- Links a robot's shoulder and elbow, and houses the elbow motor's gears.
- Datum: shoulder axis x = 0, mid-width z = 0, +z the drive side; mm.
- Swings between faces at z = ±103; its shoulder end must stay within 170 of the axis.
- Shoulder reducer: seat z = +10, pilot Ø186, flange Ø221, twelve M10 on Ø204. Far side: bearing Ø100 × 10, outer face z = −100.
- Elbow axis at x = 815. The forearm's lug, Ø198, turns between z = −62 and +32.
- Elbow output hub: pilot Ø120, seat z = +50, sixteen M6 on Ø136. Far pivot: pilot Ø52, seat z = −77, four M5 on Ø70.
- Elbow motor axis at x = 710; its gear cover lies at z = +76.
- Six leads up to Ø9 run lengthwise, protected.
- Peak torque 3,050 N m at the shoulder, 1,020 at the elbow.
- Dust, spray. 200 a year.

Leads inside and torque at both ends call for a closed hollow box. It is a cored sand casting in A356-T6: aluminium keeps weight off the shoulder, and 200 a year suit a foundry pattern.

The box is 200 mm wide, which leaves 3 mm to each side, and tapers from 226 mm deep at the shoulder to 180 at the elbow. Walls are about 8 mm. At x = 300 the section is 211 mm deep, and even the full shoulder peak gives only about 8 MPa. Two inner ribs, at 300 and 420, keep the walls from breathing.

At the shoulder a 22 mm web is tapped right through for the M10 screws. At the elbow a slot from z = −65 to +35 clears the lug by 3 mm on each side and leaves two cheeks for hub and pivot.

Draft is 1° each way from mid-width, and the main flat seats have 2.5 mm of stock for milling.

The model, in CadQuery:

```python
"""Upper arm."""

import math
import cadquery as cq

ARM_LENGTH = 815
DRAFT = 1  # on castings and mouldings
HERE = cq.Location()
ALONG_X = cq.Plane.named("YZ").location  # turns a round piece's Z along a link's X


def polar(r, degrees, centre=(0, 0)):
    return (centre[0] + r * math.cos(math.radians(degrees)), centre[1] + r * math.sin(math.radians(degrees)))


def disc(d, z0, z1, *at, on=HERE):
    """Round pieces of one diameter between two levels, at one or more points."""
    return cq.Workplane(cq.Plane(on)).workplane(offset=z0).pushPoints(list(at) or [(0, 0)]).circle(d / 2).extrude(z1 - z0)


def prism(sketch, z0, z1):
    return cq.Workplane("XY", origin=(0, 0, z0)).placeSketch(sketch).extrude(z1 - z0)


def block(x0, x1, y0, y1, z0, z1, r=0, on=HERE):
    body = cq.Workplane("XY").box(x1 - x0, y1 - y0, z1 - z0, centered=False).translate((x0, y0, z0))
    if r:
        body = body.edges("|Z").fillet(r)
    return cq.Workplane(obj=body.val().moved(on))


def drafted(sketch, z0, z1, edge=0, draft=DRAFT):
    """The sketch raised from z0 to z1, shrinking by the draft; its far rim is rounded by edge."""
    solid = cq.Workplane("XY").placeSketch(sketch).extrude(abs(z1 - z0), taper=draft)
    if edge:
        solid = solid.faces(">Z").edges().fillet(edge)
    if z1 < z0:
        solid = solid.mirror("XY")
    return solid.translate((0, 0, z0))


def bolt_circle(d, count, start=0, centre=(0, 0)):
    return [polar(d / 2, start + 360 * k / count, centre) for k in range(count)]


def both_sides(points):
    return [(x, s * y) for x, y in points for s in (1, -1)]


PITCH = {3: 0.5, 4: 0.7, 5: 0.8, 6: 1, 8: 1.25, 10: 1.5, 16: 2}
TAP_DRILL = {3: 2.5, 4: 3.3, 5: 4.2, 6: 5, 8: 6.8, 10: 8.5, 16: 14}
BOND = 0.06  # on the bore, for retaining compound
STOCK = 2.5


def tapped(size, z0, z1, *at, on=HERE):
    """Blind threads from z0 to z1, with the tap drill going three pitches deeper."""
    deeper = math.copysign(3 * PITCH[size], z1 - z0)
    return disc(size, z0, z1, *at, on=on).union(disc(TAP_DRILL[size], z0, z1 + deeper, *at, on=on))


def pilot(d, top, floor, at=(0, 0), lead=0.5):
    """A bore with a chamfer at its mouth."""
    inward = cq.Vector(0, 0, math.copysign(1, floor - top))
    mouth = cq.Solid.makeCone(d / 2 + lead, d / 2, lead, cq.Vector(*at, top), inward)
    return disc(d, top, floor, at).union(cq.Workplane(obj=mouth))


def radial(degrees, z):
    """A frame on the axis at the level z, with its Z outward."""
    return cq.Location((0, 0, z), (0, 0, degrees)) * ALONG_X


ZERO_PIN = 8
MODULE = 2
WHEEL_3 = 65
PINION_3 = 40
ZERO_2 = 152
CASE_2 = bolt_circle(204, 12, 15)
GROMMET_HOLE = 13
ARM_HALF, HUB_D, ELBOW_D, ARM_WALL = 100, 280, 210, 8
BEAM = [(70, 113), (780, 90)]  # half depth at the parting
ARM_SLOT = (-65, 35)  # the elbow housing's lug lies between these faces
SLOT_END = [(504, 130), (588, 0), (584, -130)]
KEYHOLE_D = 180
KEYHOLE_END = 634
KEYHOLE_FLOOR = 76
LEAD_3 = (645, -34)  # where the cable of motor 3 comes out
WEB_2 = (-12, 10)  # the wall in the hub that reducer 2 is bolted to
ELBOW_AT = (ARM_LENGTH, 0)
MOTOR_3_AT = (ARM_LENGTH - MODULE * (WHEEL_3 + PINION_3) / 2, 0)
HUB_3_SEAT = 50
HUB_3_BOLTS = bolt_circle(136, 16, 11.25, ELBOW_AT)
HUB_3_DOWEL = (ARM_LENGTH, 66)
PIN_SHANK_D = 4
PIN_HOLE_DEEP = 8
GEAR_LID_SCREWS = [*(polar(82, a, ELBOW_AT) for a in (8, -52, 52, 115, -115)), *both_sides([(662, 28)])]
GEAR_LID_DOWELS = [polar(82, a, ELBOW_AT) for a in (85, -85)]  # a round pin and a diamond pin fix the centres of the spur pair
TRUNNION_3_SEAT, TRUNNION_3_D, TRUNNION_3_BOLTS = -77, 52, bolt_circle(70, 4, 45, ELBOW_AT)  # far side
ELBOW_COVER_FLOOR = -97
ELBOW_COVER_D = 120
ELBOW_COVER_REAR = ARM_LENGTH - 70
ELBOW_COVER_SCREWS = both_sides([polar(54, 45, ELBOW_AT), polar(54, 135, (ELBOW_COVER_REAR, 0))])
CLAMP_SCREWS = both_sides([(722, 28)])
SHELF = (580, 640, -72, -60)
SLOT_BEARING = math.degrees(math.atan2(SLOT_END[0][1] - SLOT_END[1][1], SLOT_END[0][0] - SLOT_END[1][0]))
BUFFER_SEATS = [
    cq.Location((*SLOT_END[1], 0), (0, 0, SLOT_BEARING - 90)) * cq.Location((0, 64, 0)) * ALONG_X,
    cq.Location((613, SHELF[2], 0), (90, 0, 0)),
]
ZERO_3, DRAIN_2 = 84, radial(-90, -1)
BRACKET_HOLES = [(442, 64), (456, -78)]
DUCT_TURN, DUCT_LEVEL = -31, 92.5  # where the duct of motor 3 comes back through the rim
STRIP_LENGTH, STRIP_START, STRIP_LAND = 490, 182, 10
STRIP_SCREWS = [(x, 0) for x in (30, 175, 320, 462)]
BEAM_TAPER = math.degrees(math.atan2(BEAM[0][1] - BEAM[1][1], BEAM[1][0] - BEAM[0][0]))
STRIP = cq.Location((*BEAM[0], 0), (0, 0, -BEAM_TAPER)) * cq.Location((STRIP_START - BEAM[0][0], -4.6, -76), (-90 - DRAFT, 0, 0))


def arm_outline(inset=0):
    (x0, h0), (x1, h1) = BEAM
    return (
        cq.Sketch()
        .polygon([(x0, inset - h0), (x1, inset - h1), (x1, h1 - inset), (x0, h0 - inset), (x0, inset - h0)])
        .circle(HUB_D / 2 + 1 - inset)
        .push([ELBOW_AT])
        .circle(ELBOW_D / 2 + 1 - inset)
        .reset()
        .clean()
        .vertices(cq.selectors.BoxSelector((0, -150, -1), (ARM_LENGTH, 150, 1)))
        .fillet(40 + inset)
        .reset()
    )


def keyhole(inset=0):
    x0, x1 = KEYHOLE_END + inset, 780
    h0 = 48 - inset
    h1 = 48 + (x1 - KEYHOLE_END) * 0.11 - inset
    return (
        cq.Sketch()
        .polygon([(x0, -h0), (x1, -h1), (x1, h1), (x0, h0), (x0, -h0)])
        .vertices("<X")
        .fillet(16 - inset)
        .reset()
        .push([ELBOW_AT])
        .circle(KEYHOLE_D / 2 - inset)
        .reset()
        .clean()
        .vertices(cq.selectors.BoxSelector((740, -150, -1), (790, 150, 1)))
        .fillet(12 + inset)
        .reset()
    )


def elbow_oval(z0, z1, inset=0):
    d = ELBOW_COVER_D - 2 * inset
    return (
        cq.Workplane("XY", origin=((ELBOW_COVER_REAR + ARM_LENGTH) / 2, 0, z0))
        .slot2D(ARM_LENGTH - ELBOW_COVER_REAR + d, d)
        .extrude(z1 - z0)
    )


def arm_slot(grow=0):
    side = [*((x - 1.2 * grow, y) for x, y in SLOT_END), (ARM_LENGTH + 135, -130), (ARM_LENGTH + 135, 130)]
    return (
        cq.Workplane("XY", origin=(0, 0, ARM_SLOT[0] - grow))
        .polyline(side)
        .close()
        .extrude(ARM_SLOT[1] - ARM_SLOT[0] + 2 * grow)
    )


def arm_outer():
    zero_mark = cq.Sketch().push([(732, 82)]).rect(20, 24).reset().vertices(">Y").fillet(4).reset()
    zero_plate = cq.Sketch().push([(594, -2)]).rect(16, 50).reset().vertices().fillet(2).reset()
    return (
        drafted(arm_outline(), 0, ARM_HALF, 8)
        .mirror("XY", union=True)
        .union(drafted(zero_mark, ARM_SLOT[1] - 5, ARM_HALF - 1))
        .cut(arm_slot())
        .cut(drafted(keyhole(-2), ARM_HALF + 1, KEYHOLE_FLOOR + STOCK, draft=2))
        .union(block(*SHELF, ARM_SLOT[0] - 1, ARM_SLOT[1] + 1))
        .cut(drafted(zero_plate, ARM_HALF + 1, ARM_HALF - 3.5, draft=8))  # pocket of the zero plate
        .cut(block(-12, STRIP_LENGTH + 12, -20, 40, 0, 12, 6, on=STRIP))  # land of the strip
        .cut(cq.Workplane("XZ", origin=(152, 0, ARM_HALF + 66)).sphere(75))  # dished clearance beside the hub
    )


def arm_room():
    inner = ARM_HALF - ARM_WALL
    room = (
        cq.Workplane("XY")
        .placeSketch(arm_outline(ARM_WALL + 1))
        .extrude(inner, both=True)
        .cut(arm_slot(ARM_WALL))
        .cut(block(735, 1000, -150, 150, 0, 120))
        .cut(prism(keyhole(-10), KEYHOLE_FLOOR - 8, 120))
        .cut(disc(104, 0, 120, MOTOR_3_AT))
        .cut(disc(HUB_D - 10, WEB_2[0], WEB_2[1] + STOCK))
        .cut(disc(120, -82, -120))
        .cut(disc(80, inner - 8, 120, (152, 0)))
        # shuts the hub's open side off from the beam
        .cut(block(116, 124, -125, 125, WEB_2[0], 120))
        .cut(block(60, 124, -125, 125, *WEB_2))
        .cut(disc(16, inner - 10, 120, *BRACKET_HOLES))
        .cut(disc(92, -50, TRUNNION_3_SEAT - STOCK, ELBOW_AT))
        .cut(block(-14, STRIP_LENGTH + 18, -22, 44, -STRIP_LAND, 20, on=STRIP))
        .cut(disc(12, -16, 2, STRIP_SCREWS[-1], on=STRIP))  # the last hole is blind, beside the slot's wall
        .cut(disc(16, -86, -120, *ELBOW_COVER_SCREWS))
        .cut(disc(26, -18, 0, on=BUFFER_SEATS[0]))
        .cut(disc(22, -84, -120, (ZERO_2, 0)))
        .cut(disc(30, -60, -120, (ARM_LENGTH, -ZERO_3)))
    )
    for x in (300, 420):  # ribs round the inside
        rib = block(-150, 150, -150, 150, x, x + 8, on=ALONG_X).cut(block(-70, 70, -74, 74, x - 1, x + 9, 20, on=ALONG_X))
        room = room.cut(rib)
    room = (
        room.union(disc(228, WEB_2[1] + STOCK, 130))
        .union(disc(181, WEB_2[0] - 5, 20))
        .union(disc(88, -70, -130))
        .union(disc(115, 20, 60, ELBOW_AT))
        .union(disc(147, HUB_3_SEAT + STOCK, 130, ELBOW_AT))
        .union(disc(83, HUB_3_SEAT + STOCK, 130, MOTOR_3_AT))
    )
    for (a, _), (b, _) in zip(STRIP_SCREWS[:2], STRIP_SCREWS[1:]):  # slots to lay in the harness
        room = room.union(block(a + 14, b - 14, -7, 7, -24, 0, 6.5, on=STRIP))
    return room.union(disc(45, -55, -90, ELBOW_AT)).union(elbow_oval(-84, -130, 13))


def make_upper_arm():
    arm = arm_outer().cut(arm_room())

    # threads for clamping
    arm = (
        arm.cut(disc(6, ARM_WALL - ARM_HALF, -ARM_HALF, *both_sides([(0, 70)])))
        .cut(disc(6, ARM_SLOT[0] - ARM_WALL, ARM_SLOT[0], (ARM_LENGTH - 52, 0)))
    )

    # reducer 2
    arm = (
        arm.cut(disc(224, WEB_2[1] + STOCK, WEB_2[1]))
        .cut(disc(186, WEB_2[1], WEB_2[0] - 1))
    )

    # gear lid, wheel, pinion and elbow hub
    arm = (
        arm.cut(prism(keyhole(), KEYHOLE_FLOOR + STOCK, KEYHOLE_FLOOR))
        .cut(disc(152, KEYHOLE_FLOOR, HUB_3_SEAT, ELBOW_AT))
        .cut(disc(88, KEYHOLE_FLOOR, HUB_3_SEAT, MOTOR_3_AT))
        .cut(pilot(120, HUB_3_SEAT, ARM_SLOT[1] - 1, ELBOW_AT))
    )

    # shoulder bearing, elbow cover and elbow trunnion
    arm = (
        arm.cut(pilot(100 + BOND, -ARM_HALF, 10 - ARM_HALF))
        .cut(disc(94, 10 - ARM_HALF, -81))
        .cut(elbow_oval(-ARM_HALF, ELBOW_COVER_FLOOR))
        .cut(disc(86, TRUNNION_3_SEAT - STOCK, TRUNNION_3_SEAT, ELBOW_AT))
        .cut(pilot(TRUNNION_3_D, TRUNNION_3_SEAT, ARM_SLOT[0] + 1, ELBOW_AT))
    )

    # holes from the near side
    arm = (
        arm.cut(disc(10, WEB_2[1], WEB_2[0], *CASE_2))
        .cut(disc(6, HUB_3_SEAT, ARM_SLOT[1], *HUB_3_BOLTS))
        .cut(disc(PIN_SHANK_D, HUB_3_SEAT, HUB_3_SEAT - PIN_HOLE_DEEP, HUB_3_DOWEL))
        .cut(tapped(4, KEYHOLE_FLOOR, KEYHOLE_FLOOR - 10, *GEAR_LID_SCREWS))
        .cut(disc(PIN_SHANK_D, KEYHOLE_FLOOR, KEYHOLE_FLOOR - PIN_HOLE_DEEP, *GEAR_LID_DOWELS))
        .cut(disc(GROMMET_HOLE, KEYHOLE_FLOOR, KEYHOLE_FLOOR - 9, LEAD_3))
        .cut(tapped(6, ARM_HALF, ARM_HALF - 9, *BRACKET_HOLES))
    )

    # holes from the far side
    arm = (
        arm.cut(disc(5, TRUNNION_3_SEAT, ARM_SLOT[0], *TRUNNION_3_BOLTS))
        .cut(disc(4, ELBOW_COVER_FLOOR, ELBOW_COVER_FLOOR + 11, *ELBOW_COVER_SCREWS))
        .cut(disc(5, ARM_SLOT[0] - ARM_WALL, ARM_SLOT[0], *CLAMP_SCREWS))
        .cut(disc(ZERO_PIN, -ARM_HALF, 10 - ARM_HALF, (ZERO_2, 0)))
        .cut(disc(ZERO_PIN, -ARM_HALF, ARM_SLOT[0], (ARM_LENGTH, -ZERO_3)))
    )

    # duct, and the way for old grease from the port in the reducer's case to a plug
    duct_hole = cq.Location((*ELBOW_AT, 0)) * radial(DUCT_TURN, DUCT_LEVEL)
    outside = HUB_D / 2 + 1
    arm = (
        arm.cut(disc(10, ELBOW_D / 2, ELBOW_D / 2 - 18, on=duct_hole))
        .cut(disc(TAP_DRILL[10], outside, 90 - 1, on=DRAIN_2))
        .cut(tapped(10, outside, outside - 14, on=DRAIN_2))
    )

    # strip and buffers
    return (
        arm.cut(disc(5, 0, -STRIP_LAND, *STRIP_SCREWS[:-1], on=STRIP))
        .cut(tapped(5, 0, -9, STRIP_SCREWS[-1], on=STRIP))
        .cut(disc(8, 0, -18, on=BUFFER_SEATS[0]))
        .cut(disc(8, 0, SHELF[2] - SHELF[3], on=BUFFER_SEATS[1]))
    )


result = make_upper_arm()
```
